A spray boom's rear lid shuts on magnets, and they need something to sit on along the boom's open lower rear edge.

Use the boom's middle as x = 0, y rearward from the drive axle, z up from the ground, with the boom at the height where its nozzle tips stand at z = 327. The boom's two end plates are 3 mm aluminium with inner faces at x = ±762. At the rear their lower edge lies at z = 322, flat from y = 1,134 to 1,169. The shut lid's inner face is at y = 1,172. Three magnets, 60 × 10 mm and 15 N each, go at x = −600, 0 and 600. Magnet and strike together are 7 mm thick.

Nothing else ties the end plates together at this corner. The middle should give no more than about 1.5 mm when a magnet lets go. Wet soil and herbicide splash up here. Number needed: 30 a year.

This is a 1,524 mm span with almost no load, so stiffness and a flat face for the magnets matter more than strength. I take square 6061-T6 tube, 25 × 25 with a 2 mm wall, saw it to length and weld it between the end plates, which it also ties together.

Its rear face stands at y = 1,165, exactly one magnet and strike from the lid. With 4 mm outer corners, 17 mm of that face stays flat for the 10 mm magnets. The end plates reach 4 mm past the bar at the rear and 2 mm below it.

A magnet pulling 15 N at the middle bends it 15 × 1,524³ / (48 × 69,000 × 14,800) = 1.1 mm if the ends were free to turn, and less with them welded. The 14,800 mm⁴ allows for the rounded corners.

CAD program (CadQuery, mm):

```python
"""Boom bar. It runs along Z from 0, which is x = -762 in the brief; X points to the rear and Y up, from the tube's middle at y = 1152.5, z = 336.5."""

import cadquery as cq

HOOP_R = 4
SHEET, PLATE = 2, 3
BOOM_X = 765
BOOM_INSIDE = BOOM_X - PLATE
BAR = 25


def pipe(d, wall, length, corner):
    """A square tube along Z from 0."""
    bore = (
        cq.Workplane("XY")
        .rect(d - 2 * wall, d - 2 * wall)
        .extrude(length)
        .edges("|Z")
        .fillet(corner - wall)
    )
    return (
        cq.Workplane("XY")
        .rect(d, d)
        .extrude(length)
        .edges("|Z")
        .fillet(corner)
        .cut(bore)
    )


def make_boom_bar():
    return pipe(BAR, SHEET, 2 * BOOM_INSIDE, corner=HOOP_R)


result = make_boom_bar()
```
